Each bending joint of a small robot has a plain pivot opposite its servo's horn. A moulded fork cheek turns there beside a fixed boss of glass-filled nylon or PC-ABS, and something must take the side thrust between them.

- Gap between boss and cheek: 1.1 mm.
- The boss is 10 mm across. A fixed 7.8 mm bush passes through the cheek and stands on the boss.
- The cheek has four 2.2 mm holes on a 16 mm circle round the pivot; their edges must not catch.
- Thrust up to 17 N, the robot's weight, swinging to and fro with no oil.
- Staff refit it at every repair, so either way round must be right.
- 42,000 a year.

Dry, slow swinging between two plastics calls for a slippery third one, so this is a loose acetal ring, moulded. The pressure is small: 17 N on the ring between 8 and 10 mm, 28 mm², is 0.6 MPa.

It is 0.9 mm thick, which leaves 0.2 mm of side play in the 1.1 mm gap, so the joint never binds. The 8 mm bore drops over the bush with 0.2 mm to spare. The outside is 12 mm: it covers the whole boss, yet its edge stays 0.9 mm inside the cheek's screw holes, which begin 6.9 mm from the centre. Both faces are flat and alike, so it cannot go in wrongly.

The model, in CadQuery:

```python
"""Pivot washer."""

import cadquery as cq

BUSH_BORE = 8
WASHER_D, WASHER_THICK = 12, 0.9

result = (
    cq.Workplane("XY")
    .circle(WASHER_D / 2)
    .circle(BUSH_BORE / 2)
    .extrude(WASHER_THICK)
)
```
